- Needed: the overload sensor of a 40 A breaker pole, heated by its own load current. 600,000 a year.
- Its root is brazed to a copper strap 6.2 mm wide. The joint is 5.5 mm long and starts 37 mm from the free end.
- A braid is welded under the last 4 mm of the free end. A stiff hook on the other face reaches past the end.
- To trip, the hook must move 1.8 mm toward the braid's side, at 80 to 90 K above ambient.
- From 4 to 26 mm from the free end it lies in a steel U, 7.3 mm wide inside, whose floor is 2.3 mm away on the braid's side.
- Loss: 2 W at most at 40 A.
- It carries a 10 kA fault until the contacts clear it; take 0.4 million A²s.
- A 30 A sensor of the same outline but another alloy goes through the same welding nest. Neither may be mistaken for the other or laid upside down.

The strip is heater and actuator at once, so its section has to suit both. I chose 6.4 × 1.5 mm, blanked from bonded, heat-stabilised bimetal strip and left flat. The width leaves 0.45 mm each side in the steel U.

With a flexivity of 38 × 10⁻⁶ per kelvin, the free end moves 38 × 10⁻⁶ × 37² / (2 × 1.5) = 0.017 mm per kelvin, and the hook beyond it about 0.02 mm. That gives 1.8 mm near 90 K.

At 0.33 microohm metres, the 33 mm between joints loses 40² × 0.33 × 10⁻⁶ × 0.033 / 9.6 × 10⁻⁶ = 1.8 W.

A thinner strip would bend more, but fault heating rises with the inverse square of the section. The 1.5 mm strip is estimated to heat by 370 K; 1.2 mm would heat 1.56 times as much. Calibration after a fault is to be tested.

A notch 0.8 mm deep, 4 mm from the root end, marks the rating. It sits in one edge only, so a turned strip does not fit the nest, and within the joint, where it does not narrow the free length.

The model, in CadQuery:

```python
"""Bimetal 40 A."""

import cadquery as cq

BIMETAL_X = (18.2, 60.5)
BIMETAL_W, BIMETAL_T = 6.4, 1.5  # strip of 0.50 (30 A) or 0.33 (40 A) microohm metres: it trips at 120 C, from 125 % of the rating

amps = 40

# A notch in one edge of its root tells the rating, and lets it lie in the welding nest only with its active side up
length = BIMETAL_X[1] - BIMETAL_X[0]
notch = (
    cq.Workplane("XY")
    .moveTo(length - {30: 2.5, 40: 4}[amps], BIMETAL_W / 2 + 0.5)
    .circle(2.6 / 2)
    .extrude(BIMETAL_T)
)
bimetal = (
    cq.Workplane("XY")
    .box(length, BIMETAL_W, BIMETAL_T, centered=(False, True, False))
    .edges("|Z")
    .fillet(0.8)
    .cut(notch)
)

result = bimetal
```
